- Swinging arm that carries a walking robot's batteries and shifts its weight from foot to foot, 90° each way.
- Datum: pivot axis; heights measured up the arm.
- Metal arm behind it: flat, 11 to 25 mm wide but for a 5 mm neck at 54 mm, up to 60 mm, with M2.5 bolts at −15 and +23 mm. A 2.5 mm wide, 1.2 mm thick cable tie wraps that arm at 54 mm and must fit between the two.
- The M3 pivot screw, head 5.7 mm, is fitted from the front after mounting.
- Main pack in front: 56 wide, 19 thick, 70 high, from 169 to 239 mm, about 150 g, held by 4.8 mm cable ties.
- Small battery in front: lies across at 135 mm, 27 mm high with its tape, about 50 g, held by a 3.6 mm tie.
- Stall torque at the pivot: 1.4 N m. It also gets knocked in falls.
- One per robot, 20 a year.

This is a light flat board that needs holes, slots and edges that are kind to cable ties. Beech, 6 mm thick, routed and varnished, gives that at about 27 g without special tools.

Sideways strength is ample. At the upper bolt the board is 27 mm wide, and a stall gives about 2 MPa. A fall onto the front or back bends it the weak way and is still to be tested.

The outline is 29 mm wide at the foot, narrows to 21 mm at 145 mm and flares into a 55 mm blade that backs the lower half of the pack. All outer edges are rounded by 2 mm.

Three 8 × 2 mm slots take the ties: one just below the small battery, one just above it and one under the pack. A 7.5 mm hole at the pivot passes the screw head. The bolt holes are 2.7 mm, a close fit, since any play there grows toward the top. In the back at 54 mm is a groove 16 mm long, 4 mm wide and 1.5 mm deep, so the 1.2 mm tie does not hold the board off its metal arm.

The model, in build123d:

```python
"""Mast. Lies flat: y runs up the mast and the front face is on top."""

from build123d import *

CLOSE_M25 = 2.7  # ISO 273 fine, where the screws locate a piece
HORN_TIE_Z = 54
TIE_GROOVE, TIE_GROOVE_DEPTH = (16, 4), 1.5
MAST_T, MAST_EDGE_R, MAST_CORNER_R = 6, 2, 5  # the wood's thickness
MAST_FOOT, MAST_FOOT_HALF = -21, 14.5
WAIST_Z, WAIST_HALF = 145, 10.5
BLADE_LEFT, BLADE_RIGHT, BLADE_CORNER_R = (-33, 214), (22, 200), 2.5  # the blade's right corner lies behind the pack
MAST_HOLE, MAST_BOLTS = 7.5, (-15, 23)
TIE_SLOT = (8, 2)
PACK_Z = 169
NINE_H = 26.5
NINE_Z = 135
TAPE_T = 0.2
TIE_X = 3
TIE_SLOTS_Z = (NINE_Z - NINE_H / 2 - TAPE_T - TIE_SLOT[1] / 2, NINE_Z + NINE_H / 2 + TAPE_T + TIE_SLOT[1] / 2, PACK_Z - TIE_SLOT[1] / 2)


def mast_outline():
    """A spatula: the handle narrows to a waist and flares into a slanted blade."""
    with BuildSketch() as outline:
        with BuildLine():
            for side, corner in ((-1, BLADE_LEFT), (1, BLADE_RIGHT)):
                taper = Line((side * MAST_FOOT_HALF, MAST_FOOT), (side * WAIST_HALF, WAIST_Z))
                TangentArc(taper @ 1, corner, tangent=taper % 1)
            Line(BLADE_LEFT, BLADE_RIGHT)
            Line((-MAST_FOOT_HALF, MAST_FOOT), (MAST_FOOT_HALF, MAST_FOOT))
        make_face()
        fillet(outline.vertices().sort_by(Axis.Y)[:2], MAST_CORNER_R)
        fillet(outline.vertices().sort_by(Axis.Y)[-2:], BLADE_CORNER_R)
    return outline.sketch


with BuildPart() as mast:
    extrude(mast_outline(), MAST_T, dir=(0, 0, 1))
    layers = mast.edges().group_by(Axis.Z)
    fillet([*layers[0], *layers[-1]], MAST_EDGE_R)
    Hole(MAST_HOLE / 2)
    with Locations(*[(0, y) for y in MAST_BOLTS]):
        Hole(CLOSE_M25 / 2)
    with BuildSketch():
        with Locations(*[(TIE_X, y) for y in TIE_SLOTS_Z]):
            SlotOverall(*TIE_SLOT)
    extrude(amount=MAST_T, mode=Mode.SUBTRACT)
    with BuildSketch():
        with Locations((0, HORN_TIE_Z)):
            SlotOverall(*TIE_GROOVE)
    extrude(amount=TIE_GROOVE_DEPTH, mode=Mode.SUBTRACT)

result = mast.part
```
